Behind the main brush of a robot vacuum, a soft lip wipes the floor, and this piece clamps it onto the brush guard. The lip's flange is 154 mm long, 12.8 wide and 1 thick. It has four 4.5 mm holes, 3.5 mm from its rear edge, at 22 and 70 mm either side of the middle. Tapping screws, 2.2 x 6.5, come up through 1.4 mm of guard. Two 1.2 mm wires end in grooves under the flange, flush with the guard's seat, 27 mm either side of the middle. The brush sweeps a 42.6 mm circle, its axis 30 mm ahead of the screws and 12.4 above the seat. Hair, grit and damp pass over it. Quantity: 60,000 yearly.

Screws straight through a soft lip would crush it at four points and then loosen. The bar gives them something solid to pull against: 4.3 mm spigots pass through the lip's holes and seat on the guard. They are 0.85 mm long, so the 1 mm lip is squeezed by 15 % beside each screw and no further. Between screws the 2 mm bar bends up. With about 5 MPa for the lip and 2200 MPa for ABS, the squeeze is still about 9 % at the wires, 5 mm from a screw, but is gone some 14 mm from it. In the middle of each span the bar only keeps the lip from lifting, and the spigots keep it from sliding out.

It is moulded in ABS, 154 mm long and 10.6 wide. The front of the lip stays free to bend, and the bar's front edge clears the brush by 3.6 mm. It also covers the wires' ends and holds them in their grooves through the lip. Bosses 4.8 mm across rise above the bar and give each screw about 5 mm of thread. Their pilot holes run right through.

The model, in OpenSCAD:

```openscad
// Lip bar. Clamps the lip and the wires' ends; its spigots pass through the lip and seat on the guard.
//
// x is forward, y left and z up; the origin is on the floor under the robot's centre, so the guard's seat is at z = 8.1 and the screws are at x = -62.

$fn = 96;

DRAFT = 1.0;
SMALL_PILOT = 1.75;
LIP_SEAT = 8.1;
LIP_CLAMP = LIP_SEAT + 0.85;
LIP_SCREWS = [for (y = [-70, -22, 22, 70]) [-62, y]];

seat = LIP_CLAMP;
top = 14.5;
eps = 0.01;

module rect(x0, x1, y0, y1, r) {
    translate([x0 + r, y0 + r])
        offset(r)
            square([x1 - x0 - 2 * r, y1 - y0 - 2 * r]);
}

// A disc of diameter d at z0, extruded up to z1 and narrowing by the draft on its way.
// Both ends can run on by extra, along the same slope.
module drafted_disc(d, z0, z1, draft = DRAFT, extra = 0) {
    translate([0, 0, z0 - extra])
        cylinder(
            h = z1 - z0 + 2 * extra,
            r1 = d / 2 + extra * tan(draft),
            r2 = d / 2 - (z1 - z0 + extra) * tan(draft)
        );
}

module at_screws() {
    for (p = LIP_SCREWS)
        translate(p)
            children();
}

difference() {
    union() {
        // Bar
        translate([0, 0, seat])
            linear_extrude(2)
                rect(-65.6, -55, -77, 77, 1);

        // Screw bosses
        at_screws()
            drafted_disc(4.8, seat + 1, top);

        // Spigots
        at_screws()
            translate([0, 0, LIP_SEAT])
                cylinder(h = seat - LIP_SEAT + eps, d = 4.3);
    }

    // Pilot holes
    at_screws()
        drafted_disc(SMALL_PILOT + 0.07, LIP_SEAT, top, 0.7, eps);
}
```
